We need the wall half of an outdoor isolator's box, 100,000 a year, insulating and sealed to IP65. Datum: middle of the wall face, z outwards.

- Cover: 165 x 82 mm, seats at z=46.5. Its gasket must be pressed at z=49, in a groove 1.5 to 4 mm in from the outside.
- Cover screws: M10 x 1.5 at x=±71, y=0, tips at z=28; gasket eyes seal round them at z=49.
- Glands: M25 x 1.5, both ends, y=±22, z=26.
- Switch module: lugs at x=±39, y=17, z=13; its belly reaches z=2.9. Screws 3.5 mm, tips at z=4.
- Earth bar: 28 x 11 mm at y=-22.5, underside z=13; 3.5 mm screw, tip at z=3. Its clamps are tightened to 2.5 N m.
- Wall: four 4 mm screws at x=±63, y=±26, under soft caps of 11.1 mm bore. Two rear openings for 25 mm conduit at x=±48.5.

The box must insulate, take knocks and hold threads, so it is injection moulded in flame-retardant polycarbonate. The sides are 3 mm with 2° of draft, the floor 2.5 mm.

A rim 1.35 mm wide stands 2.5 mm above the seam and presses the gasket. The two screw posts are blind, so water in the screw holes stays outside. They carry 24 mm of thread, of which the screws use 21 mm, and fins stiffen them.

Thick round pads and inner collars give each M25 entry 6.5 mm of thread, about four turns. Slides form the bores and the threads are tapped afterwards.

Hollow plinths with a central boss carry the module's lugs at z=13. The earth bar sits in a cradle whose rim, 2 mm above the bar's underside, takes the clamping torque.

The wall-screw wells and the rear knockouts keep a 1 mm web until the installer opens them. Three-millimetre bridges across each knockout's groove feed the melt. The wells' collars are 11.5 mm, so the caps grip by 0.4 mm.

The model, in CadQuery:

```python
"""Base."""

import math
import cadquery as cq

DRAFT, PLAY, EDGE_R, ROOT_R = 0.5, 0.15, 0.5, 0.9
LENGTH, WIDTH, SEAM, WALL, CORNER = 165, 82, 46.5, 2.5, 3.5
TUB_L, TUB_WALL, TUB_DRAFT = 161.5, 3, 2
RIM_Z, RIM_R, TONGUE_INSET = 49, 5, 1.65
ENTRY_D, ENTRY_PITCH, ENTRY_Y, ENTRY_Z = 25, 1.5, 22, 26  # IEC 60423 conduit thread M25 x 1.5
ENTRY_X, ENTRY_L, PAD_R, COLLAR_R = 83.5, 6.5, 16, 15.5
PAD_SIDE_Z, PAD_MIDDLE_Z, COLLAR_SIDE_Z = 18, 23, 34
POST_X, POST_D, POST_THREAD_L = 71, 13.5, 24
POST_FIN, POST_FIN_ANGLES = 1.9, (-36, 0, 36)
KNOCKOUT_X, KNOCKOUT_D, KNOCKOUT_GROOVE, KNOCKOUT_WEB = 48.5, 25.4, 1.1, 1  # they pass a plain 25 mm conduit
FIXING_X, FIXING_Y, FIXING_D, FIXING_H, FIXING_PIT = 63, 26, 8.5, 3, 4.5
WALL_RIB_X, WALL_RIB_Z, LEDGE_ZS = 38.5, 44, (28.5, 19.5)
PLINTH_Z, PLINTH_BOSS_D, CRADLE_Z, RIB = 13, 7, 15, 1.5
SCREW_D = 10
SCREW_PITCH = 1.5
MODULE_Y = 9
LUG_X = 39
LUG_Y = 8
LUG_D = 14
EARTH_Y = -22.5
EARTH_L = 28
EARTH_W = 11
EARTH_SCREW_X = 8.5
FIX_PILOT = 3


def mirrored(x, y):
    """A point and its mirror images about both axes."""
    return sorted({(i * x, j * y) for i in (1, -1) for j in (1, -1)})


MIDDLE = [(0, 0)]
POSTS = mirrored(POST_X, 0)
FIXINGS = mirrored(FIXING_X, FIXING_Y)
ENTRY_PAIR = [(-ENTRY_Y, ENTRY_Z), (ENTRY_Y, ENTRY_Z)]
LUGS = [(-LUG_X, LUG_Y), (LUG_X, LUG_Y)]


def lean(height, draft=DRAFT):
    """How far a drafted face leans over its height."""
    return abs(height) * math.tan(math.radians(draft))


def block(length, width, z0, z1, at=MIDDLE, r=0, draft=DRAFT):
    """Drafted rectangular pads or pockets, widest at z0."""
    plan = cq.Sketch().push(at).rect(length, width).reset()
    if r:
        plan = plan.vertices().fillet(r).reset()
    return cq.Workplane("XY", origin=(0, 0, z0)).placeSketch(plan).extrude(z1 - z0, taper=draft)


def boss(d, z0, z1, at=MIDDLE, draft=DRAFT):
    """Drafted round bosses or holes, widest at z0."""
    return cq.Workplane("XY", origin=(0, 0, z0)).pushPoints(at).circle(d / 2).extrude(z1 - z0, taper=draft)


def rods(r, x0, x1):
    """Round bars on the axes of the entries."""
    return cq.Workplane("YZ", origin=(x0, 0, 0)).pushPoints(ENTRY_PAIR).circle(r).extrude(x1 - x0)


def rim(outer, inner):
    """A band round the box, between two distances from its outside."""
    top = inner - lean(RIM_Z - SEAM)
    band = block(LENGTH - 2 * outer, WIDTH - 2 * outer, SEAM, RIM_Z, r=RIM_R - outer)
    return band.cut(block(LENGTH - 2 * top, WIDTH - 2 * top, RIM_Z, SEAM, r=RIM_R - top))


def base_moulding():
    collars = (  # collars that lengthen the entry threads
        cq.Workplane("XY")
        .box(2 * LENGTH, WIDTH, 2 * COLLAR_SIDE_Z)
        .cut(
            cq.Workplane("XY", origin=(0, 0, PAD_MIDDLE_Z + WALL))
            .box(2 * LENGTH, 2 * ENTRY_Y, SEAM, centered=(True, True, False))
        )
        .union(rods(COLLAR_R, -LENGTH, LENGTH))
    )
    between = 2 * (ENTRY_X - ENTRY_L + lean(SEAM - ENTRY_Z, TUB_DRAFT))
    room = (
        block(LENGTH - 2 * TUB_WALL, WIDTH - 2 * TUB_WALL, SEAM, WALL, r=RIM_R - TUB_WALL, draft=TUB_DRAFT)
        .cut(collars)
        .union(
            block(between, WIDTH - 2 * TUB_WALL, SEAM, WALL, r=TUB_WALL, draft=TUB_DRAFT)
            .faces("<Z").edges().fillet(ROOT_R)
        )
    )

    foot = WIDTH / 2 - lean(SEAM, TUB_DRAFT)
    tub = block(TUB_L, WIDTH, SEAM, 0, r=WALL, draft=TUB_DRAFT).faces("<Z").edges().fillet(EDGE_R)
    base = (
        cq.Workplane("YZ", origin=(-LENGTH / 2, 0, 0))
        .polyline([(-foot, 0), (foot, 0), (WIDTH / 2, SEAM), (-WIDTH / 2, SEAM)])
        .close()
        .extrude(LENGTH)
        .edges("not #Z")
        .fillet(CORNER)
        # the ends step in below the entries
        .cut(cq.Workplane("XY").box(2 * LENGTH, 2 * WIDTH, 2 * PAD_SIDE_Z))
        .cut(cq.Workplane("XY").box(2 * LENGTH, 2 * ENTRY_Y, 2 * PAD_MIDDLE_Z))
        .union(tub)
        .union(rods(PAD_R, -ENTRY_X, ENTRY_X))
        .cut(room)
        .union(rim(TONGUE_INSET, TUB_WALL))
        .cut(rods((ENTRY_D - ENTRY_PITCH) / 2 - PLAY, -LENGTH, LENGTH))
    )

    # Knockouts: grooves, with bridges that feed the melt across
    knockouts = mirrored(KNOCKOUT_X, 0)
    grooves = (
        boss(KNOCKOUT_D, WALL, KNOCKOUT_WEB, knockouts, draft=0)
        .cut(boss(KNOCKOUT_D - 2 * KNOCKOUT_GROOVE, WALL, KNOCKOUT_WEB, knockouts, draft=0))
        .cut(block(3, 2 * KNOCKOUT_D, WALL, KNOCKOUT_WEB, knockouts, draft=0))
    )
    base = (
        base.cut(grooves)
        .union(boss(FIXING_D + 2 * RIB, WALL, WALL + FIXING_H, FIXINGS))
        .cut(boss(FIXING_D, WALL + FIXING_H, WALL, FIXINGS))
        .cut(boss(FIXING_PIT, WALL, KNOCKOUT_WEB, FIXINGS))
    )

    # Ribbed posts for the cover screws; they are blind, so water in the wells stays outside
    fins = [
        cq.Location((0, 0, 0), (0, 0, 1), end)
        * cq.Location((-POST_X, 0, 0))
        * cq.Location((0, 0, 0), (0, 0, 1), turn)
        * cq.Location((POST_D / 2, 0, 0))
        for end in (0, 180)
        for turn in POST_FIN_ANGLES
    ]
    base = (
        base.union(boss(POST_D + 2 * lean(RIM_Z - WALL), WALL, RIM_Z, POSTS))
        .union(block(4, WALL, PAD_MIDDLE_Z + 1, SEAM, mirrored(POST_X + POST_D / 2 + 1, 0)))
        .union(block(2 * POST_FIN, POST_FIN, WALL, RIM_Z - 1, fins))
        .cut(boss(SCREW_D - SCREW_PITCH, RIM_Z, WALL, POSTS))
        .cut(boss(SCREW_D, RIM_Z, RIM_Z - POST_THREAD_L, POSTS, draft=0))
    )

    # Ribs on the long walls, with two ledges between them on the +y wall, beside the module
    inside = foot - TUB_WALL
    base = base.union(block(2.2, 4.2, WALL, WALL_RIB_Z, mirrored(WALL_RIB_X, inside)))
    for step, z in enumerate(LEDGE_ZS):
        base = base.union(block(2 * WALL_RIB_X, 2 + step, WALL, z, [(0, inside + 0.8)]))

    # Plinths for the module's lugs and a cradle for the earth bar
    plinths = [(x, MODULE_Y + y) for x, y in LUGS]
    bar = [(0, EARTH_Y)]
    return (
        base.union(boss(LUG_D, KNOCKOUT_WEB, PLINTH_Z, plinths))
        .cut(boss(LUG_D - 2 * RIB, PLINTH_Z, WALL, plinths))
        .union(block(EARTH_L + 4.4, EARTH_W + 4.4, WALL, CRADLE_Z, bar, r=2))  # its rim takes the clamp screws' torque
        .cut(block(EARTH_L + 0.4, EARTH_W + 0.4, CRADLE_Z, WALL, bar))
        .union(block(1.8, EARTH_W + 2, WALL, PLINTH_Z, [(-EARTH_SCREW_X, EARTH_Y), (EARTH_SCREW_X, EARTH_Y)]))
        .union(boss(PLINTH_BOSS_D + 2 * lean(PLINTH_Z), WALL, PLINTH_Z, plinths + bar))
        .cut(boss(FIX_PILOT, PLINTH_Z, 2, plinths + bar))
    )


# a core on a slide cannot unscrew here, so the entries are tapped
thread_end = ENTRY_X - ENTRY_L - 1
result = (
    base_moulding()
    .cut(rods(ENTRY_D / 2, thread_end, ENTRY_X))
    .cut(rods(ENTRY_D / 2, -ENTRY_X, -thread_end))
)
```
